- Carries a drone's circuit boards and radios on top and its camera gimbal below, under a hatch.
- Datum: x aft, y to starboard; underside at z 18.
- Rests on two 3 mm keels at y ±75 and a cross frame at x 328. A taller frame's aft face is at x 226.5.
- Flight controller: M3 mounts on 56 × 56 mm about (276, 0). Power board: 76 × 68 about (312, -92). Both stand on 8 mm rubber mounts.
- Gimbal with camera, about 0.2 kg: the same mounts below, on 66 × 90 about (278, 0).
- Taped on top: GPS, 46 mm across, at (284, 103); radio, 32 × 50, at (338, 104); three small modules between the keels.
- Leads must pass through to the belly.
- Landing shock: 8 g.
- 60 a year.

All twelve rubber mounts need holes in true positions in one stiff, light plane. One laser-cut sheet of 3 mm plywood gives that. The shock load is small: the gimbal's 0.2 kg at 8 g is 16 N, or 4 N on each of its mounts.

The plate is 154 × 264 mm with 8 mm corners. It starts at x 230, just clear of the taller frame, and reaches y ±132, which puts the power board and the radio wholly over it. That leaves 55 mm overhanging each keel, with only light boards and radios on it.

Eleven windows lighten the sheet and let leads through. None crosses the lines at y ±75, so the glue on the keels is unbroken. Two of them do cross the frame at x 328, which is the lesser support. The mount holes are 3.4 mm, for M3 screws from below for the boards and from above for the gimbal.

CAD program (CadQuery, mm):

```python
"""Shelf. x and y are the drone's; z counts from the plate's underside, which lies at the drone's z 18."""

import cadquery as cq

PLY = 3
SHELF_X, SHELF_Y = (230, 384), 132
BAY_X = 278
CONTROLLER_AT = (276, 0)
CONTROLLER_HOLES = (56, 56)
POWER_AT = (312, -92)
POWER_HOLES = (76, 68)
GPS_AT = (284, 103)
SHELF_WINDOWS = [(CONTROLLER_AT, (44, 44)), ((POWER_AT[0], -102), (60, 42)), ((250, -104), (26, 40)), ((247, 104), (20, 40)), ((331, -22), (26, 40)),
                 ((364, -10), (26, 76)), ((369, -102), (18, 42)), ((369, 104), (18, 40)), ((251, 61), (28, 16)), ((251, -61), (28, 16)), (GPS_AT, (22, 22))]  # middle and size
GIMBAL_HOLES = (66, 90)


def corners(size, centre=(0, 0)):
    return [(centre[0] + i * size[0] / 2, centre[1] + j * size[1] / 2) for i in (-1, 1) for j in (-1, 1)]


def rounded_plate(at, size, radius):
    return cq.Workplane("XY").center(*at).rect(*size).extrude(PLY).edges("|Z").fillet(radius)


def damper_spots():
    return corners(CONTROLLER_HOLES, CONTROLLER_AT) + corners(POWER_HOLES, POWER_AT), corners(GIMBAL_HOLES, (BAY_X, 0))


on_top, below = damper_spots()
plate = rounded_plate((sum(SHELF_X) / 2, 0), (SHELF_X[1] - SHELF_X[0], 2 * SHELF_Y), 8)
for at, size in SHELF_WINDOWS:
    plate = plate.cut(rounded_plate(at, size, 6))

holes = cq.Workplane("XY").pushPoints(on_top + below).circle(3.4 / 2).extrude(PLY)
result = plate.cut(holes)
```
